At a robot's elbow the cables leave the hollow link arm through a round opening. Design the cover that closes it and holds a swivel gland on the elbow's axis.

From the rim's face and the opening's centre:
- Opening 170 mm across; six M5 screws on a 188 mm circle; a flat rubber gasket out to 206 mm
- Gland: M63 × 1.5 thread, 12 mm long, passing through the cover; a 76 mm collar outside, and inside a nut 6 mm high and 81 mm across corners

The cables come along the arm and must turn square to reach the axis, so keep the gland's seat at least 40 mm outside the rim. Only cable drag loads the cover, but spatter and knocks reach it, and the joint has to be dust-tight. 200 a year.

A flat plate would force the cables into a sharp bend. The cover is therefore a dish, 45 mm deep inside, so the bundle can swing round before it enters the gland.

Its crown is flat to about 42 mm radius, just enough for the nut's corners, with a 63.5 mm hole for the thread. Through a 3 mm wall and a 6 mm nut, 3 mm of the gland's thread is still left. The side slopes at about 50° to a 206 mm rim that matches the gasket, with six 5.5 mm holes.

A round dish at 200 a year suits spinning: one simple mandrel instead of a pair of press tools. 5052 aluminium forms well and resists corrosion, and 3 mm stands up to knocks. The inside bend radii are 6 mm, twice the sheet, so the metal isn't torn.

The holes are drilled in a jig after forming. The cover is then tumbled to take off sharp edges, and painted.

The part in FreeCAD (millimetres):

```python
"""Elbow cover. z = 0 is its face on the squeezed gasket, 1.6 mm outside the rim's face; z points out of the link arm."""

import math
import FreeCAD as App
import Part
from FreeCAD import Vector

Z = Vector(0, 0, 1)
CLEAR = {5: 5.5}
OPENING = 170  # covered opening of the link arm at the elbow
COVER_SHEET = 3
DISH_DEPTH, DISH_TOP, DISH_BEND = 45, 45, 6
SWIVEL_THREAD = (63, 12, 1.5)


def bolt_circle(d, count, z=0):
    start = 180 / count
    angles = [math.radians(start + 360 * k / count) for k in range(count)]
    return [Vector(d / 2 * math.cos(a), d / 2 * math.sin(a), z) for a in angles]


def outline(*corners):
    """A flat shape through corners (r, z); a third number rounds that corner."""
    points = [Vector(c[0], 0, c[1]) for c in corners]
    bends = []
    for k, (p, corner) in enumerate(zip(points, corners)):
        if len(corner) < 3:
            bends.append([p])
            continue
        radius = corner[2]
        back = (points[k - 1] - p).normalize()
        ahead = (points[(k + 1) % len(points)] - p).normalize()
        half = back.getAngle(ahead) / 2
        reach = radius / math.tan(half)
        middle = p + (back + ahead).normalize() * (radius / math.sin(half) - radius)
        bends.append([p + back * reach, middle, p + ahead * reach])
    edges = []
    for k, bend in enumerate(bends):
        edges.append(Part.LineSegment(bends[k - 1][-1], bend[0]).toShape())
        if len(bend) == 3:
            edges.append(Part.Arc(*bend).toShape())
    return Part.Face(Part.Wire(edges))


def dish_side(off):
    """The inside of the elbow cover from its hole to its rim, or a face so far off it."""
    foot = OPENING / 2 - 2
    shift = off * math.tan(math.atan2(DISH_DEPTH, foot - DISH_TOP) / 2)
    return [
        (SWIVEL_THREAD[0] / 2 + 0.25, DISH_DEPTH + off),
        (DISH_TOP + shift, DISH_DEPTH + off, DISH_BEND + off),
        (foot + shift, off, DISH_BEND + COVER_SHEET - off),
        (OPENING / 2 + 18, off),
    ]


profile = outline(*dish_side(0), *dish_side(COVER_SHEET)[::-1])
dish = profile.revolve(Vector(0, 0, 0), Z, 360)
cover = Part.makeSolid(dish.Shells[0])

cover_screws = [
    Part.makeCylinder(CLEAR[5] / 2, COVER_SHEET, p, -Z)
    for p in bolt_circle(OPENING + 18, 6, COVER_SHEET)
]
cover = cover.cut(cover_screws)

result = cover
Part.show(result)
```
